- Two cheeks, 120 mm apart inside, form the bracket at the tip of a parallel-link boom. The forearm's swivel hangs between them.
- Datum: the upper link pin; x outward, z up. Both link pins are 35 mm, at z 0 and −200.
- The swivel housing, 120 mm across, stands upright at x 180. Its cap, 118 mm across, tops out at z −107. An 8 mm floor plate carries it, from x 50 to 285, with its top at z −240.
- A flat sheet cover closes the bracket from above, on M4 screws.
- At the ends of the forearm's swing, a rubber buffer meets the cheeks' outer faces at x 50, z −240 to −200.
- Load: 2 kN m, which the two pins take as push and pull of up to 13 kN per pin, shared by the cheeks. With the forearm sideways, 1.7 kN m twists the bracket instead.
- 300 a year.

Push, pull or twist gives each cheek about 6.5 kN per hole, or 23 MPa on 35 × 8 mm. The plate is deep everywhere, so bending is low: just ahead of the pins it's 265 mm tall and sees about 11 MPa. The 8 mm thickness suits the cover instead, as it leaves 2 mm of steel on each side of an M4 thread in the edge.

The top edge starts as a 48 mm radius round the upper pin, then slopes down at 33° to the nose at x 285, z −130. At the front of the swivel's cap it still passes 7 mm above it. The cover lies flat on this edge.

The bottom steps up by 8 mm from x 50, so the cheek stands on the floor plate and can be welded along it. Behind the step it runs down to z −248.

It's laser-cut from S355. The pin holes are reamed in line once the bracket is welded.

CAD program (CadQuery, mm):

```python
"""Bracket cheek, drawn flat; x and y are the bracket's x and z, from the upper link pin."""

import math
import cadquery as cq

PITCH = {4: 0.7, 5: 0.8, 6: 1, 8: 1.25, 10: 1.5, 12: 1.75, 16: 2}
CORE = {4: 3.3, 5: 4.2, 6: 5, 8: 6.8, 10: 8.5, 12: 10.2, 16: 14}
TAP_DEPTH = {4: 12, 5: 10, 6: 12, 8: 18, 10: 24, 16: 34}  # blind, in steel
LEAD = 1  # lead-in chamfers
LINK_GAP = 200
PIN_D = 35
CHEEK_T, CHEEK_R, NOSE_X, NOSE_Z, BRACKET_Z = 8, 48, 285, -130, -248
SOLE_X = 50
SOLE_T = 8
COVER_SCREWS = (70, 260)


def sin(degrees):
    return math.sin(math.radians(degrees))


def cos(degrees):
    return math.cos(math.radians(degrees))


CHEEK_PINS = [(0, 0), (0, -LINK_GAP)]
SLOPE = math.degrees(math.atan2(-NOSE_Z, NOSE_X) + math.asin(CHEEK_R / math.hypot(NOSE_X, NOSE_Z)))


def tapped(places, d):
    """A blind thread, drilled three pitches deeper."""
    depth = TAP_DEPTH[d]
    return places.cboreHole(CORE[d], d, depth, depth + 3 * PITCH[d])


def cover_screws(body):
    """On a cheek's sloping edge."""
    edge = cq.Plane(
        origin=(CHEEK_R * sin(SLOPE), CHEEK_R * cos(SLOPE), CHEEK_T / 2),
        xDir=(cos(SLOPE), -sin(SLOPE), 0),
        normal=(sin(SLOPE), cos(SLOPE), 0),
    )
    return body.copyWorkplane(cq.Workplane(edge)).pushPoints([(x, 0) for x in COVER_SCREWS])


apex, step = CHEEK_R * (1 + sin(SLOPE)) / cos(SLOPE), BRACKET_Z + SOLE_T
cheek = (
    cq.Workplane("XY")
    .polyline([(-CHEEK_R, apex), (-CHEEK_R, BRACKET_Z), (SOLE_X, BRACKET_Z), (SOLE_X, step), (NOSE_X, step), (NOSE_X, NOSE_Z)])
    .close()
    .extrude(CHEEK_T)
    .edges("|Z and >Y")
    .fillet(CHEEK_R)
    .edges("|Z and <X and <Y")
    .fillet(20)
)

# Pin holes, with a lead-in on the side that the pin comes from
cheek = (
    cheek.faces(">Z")
    .workplane(origin=(0, 0, CHEEK_T))
    .pushPoints(CHEEK_PINS)
    .cskHole(PIN_D, PIN_D + 2 * LEAD, 90)
)
cheek = tapped(cover_screws(cheek), 4)

result = cheek
```
